Each of a robot's two small gearmotors needs a worm on its motor's knurled 3 mm shaft, 100,000 a year in all. Measured along the shaft from the motor's face, the motor's boss ends at 2.5 mm and a ball bearing starts at 25 mm, with a 3 mm bore and an inner ring 5.2 mm across; it takes the worm's thrust. A wall of the gear case fills the last 2 mm before the bearing, from 23 mm on, and leaves a slot 6.8 mm wide round the shaft. The plastic wheel has 27 right-handed teeth of normal module 0.8, 20° pressure angle and 11.5° helix. Its axis crosses at 15.9 mm, 15.03 mm off the shaft, and it must turn once for 13.5 turns of the motor. The motor gives 20 mN·m at 8,500 rpm, and 36 mN·m at its current limit. The mesh runs in grease.

A ratio of 13.5 on 27 teeth means two starts, and the 11.5° lead angle then sets the pitch diameter at 8.03 mm. At 20 mN·m the thrust is about 17 N.

Brass turns quickly and runs well against a plastic wheel. Bore and thread are cut in one chucking so that they run true at 8,500 rpm.

The worm is 22 mm long and fills the space from just clear of the motor's boss to the bearing. Its thread is 14 mm long. The nose is 4.8 mm across, so it touches only the bearing's inner ring. It is 2.5 mm long and passes through the slot, so the thread ends 0.5 mm short of the case's wall.

Only the last 6 mm of bore, at the nose, is reamed to 2.98 mm to grip the knurl; behind it the bore is 3.1 mm and free. A press fit over the full 22 mm would need nearly four times the force and could bend the shaft. Under the thread's root 1.5 mm of wall remains.

The part in build123d (millimetres):

```python
"""Worm, along z. Its motor end is z = 0, 3 mm from the motor's face; its nose ends at z = 22."""

import math
from build123d import *

CUT = Mode.SUBTRACT
WORM_M = 0.8
WORM_STARTS = 2
WORM_ANGLE = 11.5
FAST_M = 0.8
SLOW_M = 1
PINION_TEETH = 13
FAST_TEETH = 41
SLOW_TEETH = 37
THINNED = 0.1
FAST_ANGLE = 5
WORM_Y, WORM_HUB, WORM_NOSE, WORM_L, WORM_BORE = 14, (5.8, 5.5), (4.8, 2.5), 22, 2.98
WORM_LAND, WORM_RELIEF_D = 6, 3.1  # the press fit at the nose, and the free bore behind it
WORM_PITCH = math.pi * WORM_M / math.cos(math.radians(WORM_ANGLE))
WORM_LEAD = WORM_STARTS * WORM_PITCH
WORM_D = WORM_STARTS * WORM_M / math.sin(math.radians(WORM_ANGLE))
CLUSTER_AT, FAST_CENTRES = (0, SLOW_M * (PINION_TEETH + SLOW_TEETH) / 2), FAST_M * (PINION_TEETH + FAST_TEETH) / 2
WORM_WHEEL_AT = (FAST_CENTRES * math.cos(math.radians(FAST_ANGLE)), CLUSTER_AT[1] + FAST_CENTRES * math.sin(math.radians(FAST_ANGLE)))


def turned(points):
    """A profile (r, z) revolved about z; a third number rounds that corner."""
    with BuildPart() as part:
        with BuildSketch(Plane.XZ) as profile:
            Polygon(*[p[:2] for p in points], align=None)
            for r, z, radius in (p for p in points if len(p) == 3):
                fillet(profile.vertices().sort_by_distance((r, z, 0))[0], radius)
        revolve(axis=Axis.Z)
    return part.part


WORM_TIP_R, WORM_ROOT_R = WORM_D / 2 + WORM_M, WORM_D / 2 - 1.25 * WORM_M
WORM_GROOVE = WORM_PITCH / 2 + 1.5 * THINNED - 2.5 * WORM_M * math.tan(math.radians(20))  # width at the root

out = WORM_TIP_R + 0.2
wide = WORM_GROOVE / 2 + (out - WORM_ROOT_R) * math.tan(math.radians(20))
mesh_z = WORM_WHEEL_AT[1] - WORM_Y
with BuildPart() as turn:
    with BuildLine():
        Helix(WORM_LEAD, WORM_LEAD, WORM_D / 2)
    with BuildSketch(Plane.XZ):
        Polygon((WORM_ROOT_R, -WORM_GROOVE / 2), (out, -wide), (out, wide), (WORM_ROOT_R, WORM_GROOVE / 2), align=None)
    sweep(is_frenet=True)
with BuildPart() as worm:
    add(turned([(WORM_RELIEF_D / 2 + 0.3, 0), (WORM_HUB[0] / 2, 0), (WORM_HUB[0] / 2, WORM_HUB[1]), (WORM_TIP_R - 0.8, WORM_HUB[1]), (WORM_TIP_R, WORM_HUB[1] + 0.8),
                (WORM_TIP_R, WORM_L - WORM_NOSE[1]), (WORM_NOSE[0] / 2, WORM_L - WORM_NOSE[1]), (WORM_NOSE[0] / 2, WORM_L), (WORM_BORE / 2, WORM_L),
                (WORM_BORE / 2, WORM_L - WORM_LAND), (WORM_RELIEF_D / 2, WORM_L - WORM_LAND), (WORM_RELIEF_D / 2, 0.3)]))
    for k in range(-5, 4):
        add(turn.part.moved(Pos(0, 0, mesh_z + k * WORM_PITCH) * Rot(0, 0, 180)), mode=CUT)

result = worm.part
```
